This is the front one of two parallel bars that carry the elbow of a laboratory electrode arm. The knee pivot lies 150 mm from the shoulder pivot.

- Shoulder: a 3 mm steel pin, fast in the link, turns in the foot's two ears, which are 2.2 mm thick each and 17 mm wide over both, with a 4.6 mm end radius.
- Knee: a 3 mm pin, fast in the elbow's cheeks 23.5 mm apart, carries a 5 mm tube 17.6 mm long. Play at most 0.03 mm, as the bars close to 8.9 mm. With the link swung fully forward, the edge of a wall across the elbow stands 2.3 mm beyond the knee pivot and 6.9 mm behind the pivot line.
- The rear bar, 11 mm wide, folds in behind. Its foot pivot then lies 20.7 mm along and 8.9 mm behind, with 9 mm washers outside the foot on one side, under a 20 mm knob starting 14.3 mm from the middle plane, and a 9 mm boss, 2 mm high, on the other.

The link swings 80° forward from there. Stretched out, it bears 8 N sideways at the holder, 350 mm from the shoulder. Users wipe it with ethanol. We need 3,000 a year.

The rear bar has to fold in behind this link, so I make it a channel that opens to the rear. It is injection-moulded in glass-filled nylon with 2.2 mm walls. At 22 mm wide it leaves 17.6 mm inside: 0.3 mm a side on the foot's ears, 3.3 mm on the rear bar, and the exact length of the knee's tube. The knob still clears the outside by 3.3 mm.

The flanges stay shallow for the first 26 mm, where they pass the 9 mm washers and the boss with about 1.2 mm to spare. Beyond that they deepen to 9 or 10 mm behind the pivot line. At that depth they would hit the washers and the boss. They end 2 mm past the knee pivot with a 4 mm corner, which passes the elbow's wall by 0.4 mm at full swing.

Sideways, 8 x 350 = 2,800 N mm becomes 141 N in each flange, 19.8 mm apart. Beside the pin hole, 2.2 x 5.4 mm carries that at 12 MPa.

The shoulder holes are 3 mm and hold the pin fast. The knee is reamed to 3.03 mm: over 8.9 mm that play tilts the elbow 0.2°, where 0.1 mm would tilt it 0.6°.

The part in CadQuery (millimetres):

```python
"""Lower link. Its web faces the front; the flanges clear the friction knob."""

from math import atan2, cos, degrees, hypot, radians, sin, tan
import cadquery as cq

COVE = 1.2  # radius of the mouldings' inside corners
LOWER_L = 150
LOWER_ANGLE = 124.5
REAR_OFFSET = (-19, 12)
FLANGE, ARM_DRAFT, EAR = 2.2, 0.5, 4.2
LINK_HALF = 11
PIN_D = 3
REAMED = 0.03
LOWER_WEB = [(1, 7.5), (56, 12), (144, 0)]


def polar(length, angle):
    return length * cos(radians(angle)), length * sin(radians(angle))


def lean(height, angle):
    return height * tan(radians(angle))


def between_flanges(half):
    """The room between two flanges that lie at y = ±half; it is a flange narrower at height 0, and closes upward by the draft."""
    low, high = (half - FLANGE + lean(z, ARM_DRAFT) for z in (60, -60))
    return (
        cq.Workplane("YZ")
        .polyline([(-low, -60), (low, -60), (high, 60), (-high, 60)])
        .close()
        .extrude(200, both=True)
    )


def band(upper, lower, half):
    """The side view between two arcs, drawn out to y = ±half."""
    return (
        cq.Workplane("XZ")
        .moveTo(*upper[0])
        .threePointArc(upper[1], upper[2])
        .lineTo(*lower[2])
        .threePointArc(lower[1], lower[0])
        .close()
        .extrude(half, both=True)
    )


def sunk(arc, depth):
    return [(x, z - depth) for x, z in arc]


# The room under the web, with a radius where the flanges run into it
room = (
    band(sunk(LOWER_WEB, FLANGE), sunk(LOWER_WEB, 20), LINK_HALF)
    .intersect(between_flanges(LINK_HALF))
    .faces(">Z")
    .edges("not |Y")
    .fillet(COVE)
)

# The web, with broken edges
top = (
    band(LOWER_WEB, sunk(LOWER_WEB, FLANGE + 1.5 * COVE), LINK_HALF)
    .faces(">Z")
    .edges("not |Y")
    .chamfer(0.8)
    .cut(room)
)

# The flanges
rail = (
    cq.Workplane("XZ")
    .polyline([
        (0, EAR), (0, -EAR), (14, -2), (26, -4), (33, -10.5), (70, -9),
        (LOWER_L + 2, -10), (LOWER_L + 2, 0), (LOWER_L, EAR), (125, 0),
    ])
    .close()
    .extrude(LINK_HALF, both=True)
    .edges(cq.selectors.NearestToPointSelector((33, 0, -10.5)))
    .fillet(1)
    .edges(cq.selectors.NearestToPointSelector((LOWER_L + 2, 0, -10)))
    .fillet(4)
)
ears = (
    cq.Workplane("XZ")
    .pushPoints([(0, 0), (LOWER_L, 0)])
    .circle(EAR)
    .extrude(LINK_HALF, both=True)
)
knob = (
    cq.Workplane("XZ")
    .moveTo(*polar(hypot(*REAR_OFFSET), LOWER_ANGLE - degrees(atan2(*REAR_OFFSET[::-1]))))
    .circle(5.5)
    .extrude(20, both=True)
)
flanges = (
    band(sunk(LOWER_WEB, 1.2), [(1, -2), (56, -2.5), (144, -3)], LINK_HALF)
    .union(rail)
    .union(ears)
    .cut(knob)
    .cut(between_flanges(LINK_HALF))
)

# Cross holes
bores = (
    cq.Workplane("XZ")
    .circle(PIN_D / 2)
    .moveTo(LOWER_L, 0)
    .circle((PIN_D + REAMED) / 2)
    .extrude(20, both=True)
)

result = flanges.union(top).cut(bores)
```
